This part passes the drive's torque from a shaft to the tube of a forearm frame. Distances are measured back from the shaft's outer end.

The shaft is 15 mm, with a 5 mm key from 15 to 40 mm back. Its end has an M8 thread, for a button-head screw, the head 4.4 mm high, with a washer of 24 × 2 mm. Strain gauges begin 41.5 mm back; stay clear of them. The housing's side is 36 mm back, with a 32 mm opening round the shaft.

The frame's tube is 15 mm outside and stands square to the shaft, opposite the key. Its axis is 4 mm back and its end lies 14 mm from the shaft's centre.

The joint must carry 20 N m driven and 32 N m held, reversing, without play. It sits beside a patient's elbow. 300 a year.

Two diameters do the job. A 30 mm nose passes through the housing's 32 mm opening and grips the shaft over 41 mm; outside, a 60 mm disc, 18 thick, holds the tube. Turned in 6061 from one slug, then broached, it stays light.

The key gives 32 / 0.0075 = 4.3 kN. On 20 × 2 mm of flat that is 107 MPa, well within 6061. An M5 set screw through the nose, outside the housing, steadies the disc. Tightened to 4 kN, it holds about 2 × 0.15 × 4,000 × 0.0075 = 9 N m by friction, so it can't take out the play at 20 N m reversing. The key must do that: broach the keyway to 5 P9, and fit the key without shake in hub and shaft.

The tube goes into a 15.05 mm socket, 16 mm deep, where it is bonded, so no weld sits at the point of greatest bending. At 32 N m the socket's edge sees about 6 × 32,000 / (15 × 16²) = 50 MPa. A 3 mm hole takes a cross pin, in case the bond fails.

The end washer lies in a recess 25 mm wide and 5 deep, from which the screw's rounded head stands out 1.4 mm. Chamfers of 0.5 mm break the disc's outer edges and the recess's mouth. The mouth also faces the patient, and stands 3 mm above the washer, where a sharp edge could cut skin.

The model, in CadQuery:

```python
"""Drive disc. z runs outward from the nose's inner end; the shaft's outer end is at z = 41.

SHAFT_FAR, HUB_Y and FRAME_Y are measured along the shaft from the middle of the housing.
"""

import cadquery as cq

KEY_W = 5
KEY_WAY = 2.3
LEAD_IN = 0.5  # chamfer on the bore, the nose, the disc's outer edges and the recess's mouth
SHAFT_D = 15
SHAFT_FAR = 99
HUB_Y = 58
NOSE_D = 30
FRAME_Y, FRAME_W, DISC_D, DISC_T = 160, 130, 60, 18
TUBE_ROOT, TUBE_SOCKET, TUBE_PIN_R, TUBE_PIN = 14, 15.05, 21, (3, 18)  # each tube is bonded and pinned in its disc, with no weld where it bends most
NEAR_Y = FRAME_Y - FRAME_W / 2


def keyway():
    """DIN 6885 keyway along +x of a hub's bore."""
    return cq.Workplane("XY").box(SHAFT_D / 2 + KEY_WAY, KEY_W, 200, centered=(False, True, True))


DRIVE_L = NEAR_Y + DISC_T / 2 - HUB_Y
DRIVE_SINK, DRIVE_SCREW_Z = 25, 17  # room for the end washer, place of the set screw


def tube_socket(height):
    socket = cq.Workplane("YZ", origin=(-TUBE_ROOT, 0, height)).circle(TUBE_SOCKET / 2).extrude(-DISC_D)
    pin = cq.Workplane("XY").center(-TUBE_PIN_R, 0).circle(TUBE_PIN[0] / 2).extrude(DRIVE_L)
    return socket.union(pin)


set_screw = cq.Workplane("XZ", origin=(0, 0, DRIVE_SCREW_Z)).circle(5 / 2).extrude(-NOSE_D)

disc = (
    cq.Workplane("XY")
    .circle(NOSE_D / 2)
    .extrude(DRIVE_L - DISC_T)
    .faces(">Z")
    .workplane()
    .circle(DISC_D / 2)
    .extrude(DISC_T)
    .faces(">Z")
    .workplane()
    .cboreHole(SHAFT_D, DRIVE_SINK, HUB_Y + DRIVE_L - SHAFT_FAR)
    .edges(cq.selectors.StringSyntaxSelector("<Z or >Z") + cq.selectors.RadiusNthSelector(-1))
    .chamfer(LEAD_IN)
    .cut(keyway())
    .cut(tube_socket(DRIVE_L - DISC_T / 2))
    .cut(set_screw)
)

result = disc
```
